The sloping back of a patrol robot's torso has a service opening, 190 × 130 mm with 18 mm corners, in a 3 mm wall. Its door should lie flush and also carry two push buttons with 22 mm barrels: an emergency stop with a 40 mm head, which may be struck with 100 N, and a help button with a 25 mm head. Behind the wall a frame offers a 15 mm ledge with M4 threads, from the opening's centre, at (±87.5, ±30) and (±45, ±57.5), under a gasket of EPDM rubber, 1.2 mm thick and 1 mm when squeezed. Rain runs down the wall; 100 doors a year.

Wall thickness less gasket leaves 2 mm, so the door is a flat 2 mm sheet and ends flush. 5052 resists weather and takes powder coating; laser cutting makes the whole part with no tool to pay for at 100 a year.

It measures 188 × 128 mm with 17 mm corners, which gives 1 mm of play all round. Eight 4.5 mm holes match the ledge, but they lie up to 90 mm apart, too far for a gasket of solid rubber: squeezed by 0.2 mm, it pushes back with 0.3 MPa or more, 4.5 N per mm of ledge, which would bow a 15 mm strip of the sheet by 1.1 mm between two screws. The gasket's designer is therefore asked for soft closed-cell EPDM sponge, 1.5 mm thick, with 0.05 MPa at most when squeezed to 1 mm; the bow is then 0.2 mm, and 0.3 mm of the 0.5 mm squeeze stays midway. Sponge does not stop the screws, which would draw the door in below the wall, so the door is fitted with two M4 washers round each of them, 8 mm across and 0.5 mm thick, which keep the 1 mm; the gasket is asked to have 8.5 mm holes for them.

Both buttons get 22.3 mm holes. The emergency stop sits on the centre line, 22 mm above the middle, where a hand finds it first. The help button is 56 mm to one side and lower, leaving about 30 mm between the heads, so that a finger on one does not press the other. An open hand spans both, but meets the stop first, whose head stands 35 mm off the door against the help button's 2 mm: a slap at the help button may stop the robot too. Resting on its ledge, the sheet gives by about 0.4 mm under 100 N.

The model, in OpenSCAD:

```openscad
// Service door.

$fn = 96;

THIN = 2;  // thickness of the sheet
DOOR = [190, 130, 18];
DOOR_LEDGE = 15;
STOP_AT = [0, 22];  // on the door
HELP_AT = [-56, -5];
CLEAR = 4.5;  // M4, ISO 273 medium
PANEL_PLAY = 0.3;  // a panel hole over its barrel
eps = 0.01;

function four(x, y) = [[x, -y], [-x, -y], [x, y], [-x, y]];

function inset_outline(size, inset) =
    [size[0] - 2 * inset, size[1] - 2 * inset, size[2] - inset];

DOOR_SCREWS = concat(
    four((DOOR[0] - DOOR_LEDGE) / 2, 30),
    four(45, (DOOR[1] - DOOR_LEDGE) / 2)
);

module discs(points, d) {
    for (p = points)
        translate(p) circle(d = d);
}

// Rounded rectangle: width, length, radius
module pad(size) {
    offset(r = size[2])
        square([size[0] - 2 * size[2], size[1] - 2 * size[2]], center = true);
}

module door() {
    difference() {
        linear_extrude(THIN)
            pad(inset_outline(DOOR, 1));
        translate([0, 0, -eps])
            linear_extrude(THIN + 2 * eps) {
                discs(DOOR_SCREWS, CLEAR);  // two washers behind each keep the gasket at 1 mm
                discs([STOP_AT, HELP_AT], 22 + PANEL_PLAY);  // IEC 60947-5-1
            }
    }
}

door();
```
